Make the top of a cart on which up to 64 steel blanks of 1 kg stand. Coolant drips on it, and mains switchgear sits behind its rear end. One per cart, 60 a year.

Datum: cart centre and floor. The frame's top is at z = 923, its outer faces at x = -548 and y = ±398. Support comes from the front rail (to x = -508), a cross rail (x = -40 to 0) and side rails (outward from y = ±358). Front and side panels end at z = 874.

At the rear is the arm's pedestal. Its side panels, at y = ±398 to ±400, begin at x = 295 and rise past the deck. Its front, a sheet wall, stands on the deck from x = 295 to 297, in front of two uprights that begin at x = 297 and have their inner faces at y = ±338. Tray posts screw through into M6 threads at x = -408 and -13, y = ±369. Two handles screw into the front rail at y = ±149 and ±277, z = 900.

Coolant decides the shape. Front and sides turn down 50 mm and end 1 mm above the panels. The side lips stand 1.5 mm clear of the frame, so weld and bend errors don't stop the deck going on. The front lip lies against the frame, because the handles clamp it there.

Some liquid will creep under a rear wall that only stands on the deck. The sheet therefore runs on beneath it and turns up behind, 23 mm above the deck, in a tail 670 mm wide that fits between the uprights. The tail's ends are open, though: what the upstand stops can run out sideways and drip through the 3 mm gaps beside the uprights, into the space where the switchgear is. Beyond the tail, the deck's edge is open too, 0.5 mm in front of the wall. So the foot of the wall gets a 5 mm bead of coolant-proof sealant along its whole width, and on across the front edges of the pedestal's side panels. It is laid on the degreased powder coat once the wall is screwed on, and cures before the cart is used. The upstand then only slows what gets past a flaw in the bead. Whoever takes off the wall or one of these side panels must cut the bead, and lay a new one afterwards.

I use 2 mm steel, laser cut, folded and powder coated. The largest free field is 468 x 716 mm. Fully loaded, it sags about 3 mm by the simple plate formula. That moves a blank along its own length, where a gripper can tolerate it. The holes for tray posts and handles are 8 mm, to follow a welded frame.

CAD program (build123d, mm):

```python
"""Deck."""

from collections import namedtuple
from functools import cache
from build123d import *

LOOSE = 8
LENGTH, WIDTH = 1100, 800
DECK = 925
LIP, LIP_PLAY = 50, 1.5  # turned-down edge, and its room beside the welded frame
UPSTAND, UPSTAND_X = 25, 3  # the deck's rear edge, behind the pedestal's wall
PEDESTAL = 255  # its depth
SHEET, BEND_R, SEAM = 2, 2, 1  # panels: thickness, inside bend radius, gap to the neighbour
TUBE = 60
FRONT, REAR, SIDE = -LENGTH / 2, LENGTH / 2, WIDTH / 2
STEP = REAR - PEDESTAL  # the pedestal's front
FRAME_Y = SIDE - SHEET
SPAN_Y = FRAME_Y - TUBE  # between the posts
SIDE_TO = STEP + SHEET
HANDLE_Y = 213
HANDLE_Z = 900
HANDLE_HOLES = 128
POST_X = (-408, -13)
POST_Y = 369
Holes = namedtuple("Holes", "places d depth thread thread_depth sink reamed through", defaults=(0, 0, 0, False, False))  # each place has z out of the face


def plain(places, d, depth, sink=0, through=True):
    return Holes(places, d, depth, sink=sink, through=through)


def facing(point, way):
    return Location(Plane(origin=point, z_dir=way))


def drill(*sets):
    """Cuts sets of holes into the part being built."""
    for holes in sets:
        r, wall = holes.d / 2, []
        if holes.sink:
            wall = [(holes.sink / 2 + 1, 1), (r, r - holes.sink / 2)]
        elif holes.thread:
            wall = [(holes.thread / 2, 0), (holes.thread / 2, -holes.thread_depth)] + [(r, -holes.thread_depth)] * (not holes.through)
        wall = (wall or [(r, 0)]) + [(r, -holes.depth)] * (holes.depth > holes.thread_depth)
        point = 0.6 * r * (holes.reamed and not holes.through)
        tool = Solid.revolve(outline([(0, wall[0][1]), *wall, (0, -holes.depth - point)], Plane.XZ).face(), 360, Axis.Z).rotate(Axis.Z, 37)
        with Locations(*holes.places):
            add(tool, mode=Mode.SUBTRACT)


def outline(points, plane=Plane.XY):
    """A closed sketch through points; a third number chamfers that corner, or rounds it if negative."""
    corners = [p[:2] for p in points]
    clockwise = sum(a[0] * b[1] - a[1] * b[0] for a, b in zip(corners, corners[1:] + corners[:1])) < 0
    with BuildSketch() as sketch:
        Polygon(*corners[::-1] if clockwise else corners, align=None)
        for u, v, size in (p for p in points if len(p) == 3):
            corner = sketch.vertices().sort_by_distance((u, v, 0))[0]
            chamfer(corner, size) if size > 0 else fillet(corner, -size)
    return plane * sketch.sketch


def block(x0, x1, y0, y1, z0, z1, mode=Mode.ADD):
    with Locations(((x0 + x1) / 2, (y0 + y1) / 2, (z0 + z1) / 2)):
        Box(abs(x1 - x0), abs(y1 - y0), abs(z1 - z0), mode=mode)


DECK_UNDER = DECK - SHEET
HANDLE_SCREW_Y = [side * HANDLE_Y + end * HANDLE_HOLES / 2 for side in (-1, 1) for end in (-1, 1)]


def grid(xs, ys, z):
    return [Pos(x, y, z) for x in xs for y in ys]


def flange(at, length, depth, thickness=SHEET, r=BEND_R):
    """Adds a square bend and its leg. at: the middle of the flat's edge, on its inner face, with x along the edge, y outward and z to the inside of the bend."""
    section = outline([(0, -thickness), (r + thickness, -thickness, -r - thickness + 1e-4), (r + thickness, depth - thickness), (r, depth - thickness), (r, 0, -r + 1e-4), (0, 0)], Plane.YZ)
    extrude(at * section, length / 2, both=True)


def edge_place(x, y, z, angle, down=False):
    """For flange: angle is the way outward, from +x."""
    return Pos(x, y, z) * Rot(0, 0, angle - 90) * Rot(0, 180 * down, 0)


FOLD, DECK_END, DECK_TAIL, TAIL_Y = SHEET + BEND_R, STEP - SEAM / 2, SIDE_TO + UPSTAND_X, SPAN_Y - 3
LIP_Y = SIDE + LIP_PLAY - FOLD


def deck_bends():
    """The upstand stops what runs under the pedestal's wall toward the rear; the tail's ends are open, so a 5 mm bead of sealant, not drawn, closes the wall's foot at assembly."""
    sides = [(edge_place((FRONT + FOLD + DECK_END) / 2, side * LIP_Y, 0, 90 * side, True), DECK_END - FRONT - FOLD, LIP) for side in (-1, 1)]
    return [(edge_place(DECK_TAIL, 0, SHEET, 0), 2 * TAIL_Y, UPSTAND), (edge_place(FRONT + FOLD, 0, 0, 180, True), 2 * LIP_Y, LIP), *sides]


@cache
def make_deck():
    """Its underside lies on z = 0."""
    with BuildPart() as deck:
        block(FRONT + FOLD, DECK_END, -LIP_Y, LIP_Y, 0, SHEET)
        block(DECK_END, DECK_TAIL, -TAIL_Y, TAIL_Y, 0, SHEET)
        for bend in deck_bends():
            flange(*bend)
        drill(plain(grid(POST_X, (-POST_Y, POST_Y), SHEET), LOOSE, SHEET), plain([facing((FRONT, y, HANDLE_Z - DECK_UNDER), (-1, 0, 0)) for y in HANDLE_SCREW_Y], LOOSE, SHEET))
    return deck.part


result = make_deck()
```
